- Closes the rear of a small motor; holds its rear bearing, sensor board and cable gland. Datum: the tube's rear end, distances rearwards.
- Tube: 57 H7 bore, 59 outside.
- Bearing 22 × 7, from 7.5 to 14.5 mm; its outer ring must slide. A wave washer, 21.5 mm across, pushes it forwards and needs a nominal gap of 0.8 mm.
- Board: a 210° part of a ring, from −30° to 180° (anticlockwise, seen from the rear), 27.2 to 52.5 mm in diameter, 1.6 thick, rear face at 12 mm. Three M2.5 × 6 screws at 23 mm radius, at 12°, 90° and 168°. Solder stands 0.8 mm behind it.
- Gland: M12 × 1.5, 5 mm of thread, at 19.6 mm radius, 270°.
- Stator key at 90°, 2.5 wide, out to 28.2 mm radius, ending at 0.5 mm. It sets the sensor timing.
- Four M3 tie screws on 49.5 mm at 45°: heads 5.5 × 3 on insulating washers, 6 × 0.5 with 3.7 necks.
- Room: 70 mm across, 20 mm long. 1,500 yearly; no casting dies.

Two alignments matter here: bearing to tube, and sensors to stator. The first comes from turning the bearing seat and the 56.98 mm spigot in one chucking, in 6061 bar. The second comes from milling the keyway and drilling the board's holes in one set-up.

The seat is 22.02 mm, so the outer ring slides with 0.02 mm of play. Its floor lies 0.8 mm behind the bearing for the wave washer, with a 1.7 mm wall closing the end. The cap is 17 mm long without its spigot.

A channel round the bearing boss takes the board down to a 5 mm wall. That wall gives the gland its full 5 mm of thread, and the board screws, which enter 4.4 mm, stay inside it. A pocket 2 mm deep keeps the solder joints off the metal.

The tie heads sink into counterbores 3.5 mm deep and end flush. Their holes are 3.9 mm, so the washers' necks fit and the screws never touch the cap.

The part in build123d (millimetres):

```python
"""Rear cap. z = 0 is the shoulder that meets the tube."""

import math
from build123d import *

CAP_D = 63
FRONT_L, TUBE_L, REAR_L = 16, 59, 17
TUBE_BORE = 57  # H7
SPIGOT_D, SPIGOT_L = TUBE_BORE - 0.02, 2.5  # centres each cap in the tube
FRONT_SPIGOT_L, STACK_GAP = 2.2, 0.3  # the spigot of the motor's front cap, and the gap from it to the stator's stack
CAVITY_D = 54
KEY_W = 2.5
KEY_PLAY = 0.1
KEY_FROM_R = 23.5
KEY_ANGLE = 90
KEYWAY_R, KEYWAY_FILLET, KEYWAY_SPARE = 28.8, 1.1, 1
EDGE = 0.4
LEAD_IN = 0.3
TIE_PCD = 49.5
TIE_COUNT = 4
TIE_START = 45
BEARING_D = 22
BEARING_W = 7
SEAT_D = BEARING_D + 0.02  # H7: the bearing's outer ring slides in it
END_WALL = 1.7
WAVE_GAP = 0.8
TIE_HEAD_H = 3
TIE_COUNTERBORE_D = 6.5
WASHER_T = 0.5
NECK_HOLE_D = 3.9
REAR_WALL = 5
BOSS_D, CHANNEL_D = 26.4, 53.5
SOLDER_RELIEF_D, SOLDER_RELIEF_DEPTH = 41, 2  # keeps the board's joints and tracks off the cap
SOLDER_RELIEF_START, SOLDER_RELIEF_ARC = -25, 195
EXIT_R, EXIT_ANGLE = 19.6, 270
GLAND_M = 12
SHEET_T, SHEETS = 0.5, 100  # over coat and bond; a sheet more or less keeps the stack within 0.25 of its length
INSULATOR_H = 7
BOARD_SCREW_M = 2.5
BOARD_SCREW_R, BOARD_SCREW_ANGLES = 23, (12, 90, 168)
LENGTH = FRONT_L + TUBE_L + REAR_L
REAR_Z = FRONT_L + TUBE_L
SPIGOT_END_Z = FRONT_L + FRONT_SPIGOT_L
STACK_Z, STACK_L = SPIGOT_END_Z + STACK_GAP, SHEETS * SHEET_T
REAR_SEAT_Z = LENGTH - END_WALL - WAVE_GAP - BEARING_W
BUSH_Z = STACK_Z + STACK_L
BOSS_H = REAR_SEAT_Z - REAR_Z  # from the rear cap's shoulder
KEYWAY_L = {"front": INSULATOR_H + KEYWAY_SPARE, "rear": BUSH_Z + INSULATOR_H + KEYWAY_SPARE - REAR_Z + SPIGOT_L}  # from the spigot's end


def polar(r, angle, z=0):
    return Vector(r * math.cos(math.radians(angle)), r * math.sin(math.radians(angle)), z)


def half_section(corners):
    """The face to revolve about z, through corners (diameter, z, chamfer); the chamfer may be left off."""
    with BuildSketch(Plane.XZ, mode=Mode.PRIVATE) as sketch:
        with BuildLine():
            Polyline([(d / 2, z) for d, z, *_ in corners], close=True)
        make_face()
        for d, z, *size in corners:
            if size:
                chamfer(sketch.vertices().sort_by_distance((d / 2, z, 0))[0], size[0])
    return sketch.sketch


def sector(inner, outer, start, end):
    with BuildSketch(mode=Mode.PRIVATE) as sketch:
        with BuildLine():
            inside = CenterArc((0, 0), inner, start, end - start)
            outside = CenterArc((0, 0), outer, start, end - start)
            Line(inside @ 0, outside @ 0)
            Line(inside @ 1, outside @ 1)
        make_face()
    return sketch.sketch


def keyway():
    """Its section, from the cavity out through the spigot."""
    with BuildSketch(mode=Mode.PRIVATE) as sketch:
        with Locations(polar((KEY_FROM_R + KEYWAY_R) / 2, KEY_ANGLE)):
            RectangleRounded(KEYWAY_R - KEY_FROM_R, KEY_W + KEY_PLAY, KEYWAY_FILLET, KEY_ANGLE)
    return sketch.sketch


floor = REAR_L - REAR_WALL
with BuildPart() as cap:
    revolve(half_section([
        (0, REAR_L), (CAP_D, REAR_L, EDGE), (CAP_D, 0, LEAD_IN), (SPIGOT_D, 0), (SPIGOT_D, -SPIGOT_L, LEAD_IN),
        (CAVITY_D, -SPIGOT_L, LEAD_IN), (CAVITY_D, BOSS_H), (SEAT_D, BOSS_H, EDGE),
        (SEAT_D, REAR_L - END_WALL), (0, REAR_L - END_WALL)]), Axis.Z)
    with BuildSketch(Plane.XY.offset(BOSS_H)):
        Circle(CHANNEL_D / 2)
        Circle(BOSS_D / 2, mode=Mode.SUBTRACT)
    extrude(amount=floor - BOSS_H, mode=Mode.SUBTRACT)
    with BuildSketch(Plane.XY.offset(floor)):
        add(sector(BOSS_D / 2, SOLDER_RELIEF_D / 2, SOLDER_RELIEF_START, SOLDER_RELIEF_START + SOLDER_RELIEF_ARC))
        with PolarLocations((SOLDER_RELIEF_D + BOSS_D) / 4, 2, SOLDER_RELIEF_START, SOLDER_RELIEF_ARC, endpoint=True):
            Circle((SOLDER_RELIEF_D - BOSS_D) / 4)
    extrude(amount=SOLDER_RELIEF_DEPTH, mode=Mode.SUBTRACT)
    extrude(Pos(Z=-SPIGOT_L) * keyway(), KEYWAY_L["rear"], mode=Mode.SUBTRACT)
    with Locations(polar(EXIT_R, EXIT_ANGLE, REAR_L)):
        CounterSinkHole(GLAND_M / 2, GLAND_M / 2 + LEAD_IN, REAR_WALL, 90)
    with Locations((0, 0, REAR_L)), PolarLocations(TIE_PCD / 2, TIE_COUNT, TIE_START):
        CounterBoreHole(NECK_HOLE_D / 2, TIE_COUNTERBORE_D / 2, TIE_HEAD_H + WASHER_T, REAR_WALL)
    with Locations([polar(BOARD_SCREW_R, angle, REAR_L) for angle in BOARD_SCREW_ANGLES]):
        Hole(BOARD_SCREW_M / 2, REAR_WALL)

result = cap.part
```
